We need the disc that carries a rover wheel's rim on its hub. It should be light and let sand fall through.

The hub has a flange 66 mm across, a 32 mm pilot and six M5 threads on a 54 mm circle. The rim is a band of 5052 aluminium, 2 mm thick, 75 wide and 326 mm inside, and the disc sits flush with its outer edge. The band's middle is therefore about 35 mm inboard of the disc.

On the ground, at a radius of 183 mm, the wheel takes 190 N upward and, when the rover skids round, 110 N sideways. Drive torque peaks at 25 N m. It runs in sharp sand, and hands will grip it. Four a year.

Sideways load decides this disc. It tilts with 110 x 0.183 + 190 x 0.035 = 27 N m. Six even spokes share that; if the rim stays stiff, one takes at most a third, 9 N m. A spoke 14 mm wide and 5 thick has 58 mm³, so it sees 154 MPa; 5052-H32 yields at about 190.

That alloy also welds to the 5052 band. The disc is laser-cut, and its edges are then broken on a router, because hands grip it.

The outer diameter is 325.8 mm, 0.1 mm clear of the band all round. The ring is only 7 mm wide; midway between the spokes, round lugs of 14 mm put more metal behind the weld. Radii of 22 mm join the spokes at the centre and leave it solid out to 36 mm, so the hub's 33 mm flange is fully backed. The centre hole is 32.3 mm, with six 5.5 mm screw holes in line with the spokes. Six 4 mm holes sit near the rim, one in each lug. The spokes have none there: a 4 mm hole 148 mm out would leave a spoke only 10 mm wide, 42 mm³, where the weld softens 5052 to a yield of about 90 MPa. Held stiff at both ends, a spoke bends back there with about 4 N m, sideways push included, and would see 95 MPa. At full width its worst point near the weld, where it meets the ring, takes about 4.7 N m and sees 81 MPa.

CAD program (OpenSCAD, mm):

```openscad
// Wheel face.

$fn = 96;

CLEAR_5 = 5.5;  // clearance hole
RIM_R = 165;
RIM_T = 2;
FACE_T = 5;
RING_W = 7;
SPOKES = 6;
SPOKE_W = 14;
SPOKE_BLEND = 22;
FACE_R = RIM_R - RIM_T - 0.1;
LUG_HOLE = 4;  // no holes in the spokes near the rim, where the weld softens them
WELD_LUG = 14;
HUB_D = 32;
HUB_PCD = 54;

module circle_of(pcd, count, start = 0) {
    for (k = [0 : count - 1])
        rotate(start + 360 * k / count)
            translate([pcd / 2, 0])
                children();
}

module ring() {
    difference() {
        circle(FACE_R, $fn = 360);
        circle(FACE_R - RING_W, $fn = 360);
    }
}

module spokes() {
    // blend the inner corners where the spokes meet
    offset(r = -SPOKE_BLEND)
        offset(delta = SPOKE_BLEND)
            for (k = [0 : SPOKES / 2 - 1])
                rotate(360 / SPOKES * k)
                    square([2 * FACE_R - RING_W, SPOKE_W], center = true);
}

module face() {
    difference() {
        union() {
            ring();
            spokes();
            circle_of(2 * (FACE_R - RING_W), SPOKES, 180 / SPOKES)
                circle(d = WELD_LUG);
        }
        circle(d = HUB_D + 0.3);
        circle_of(HUB_PCD, SPOKES)
            circle(d = CLEAR_5);
        circle_of(2 * (FACE_R - RING_W), SPOKES, 180 / SPOKES)
            circle(d = LUG_HOLE);
    }
}

linear_extrude(FACE_T)
    face();
```
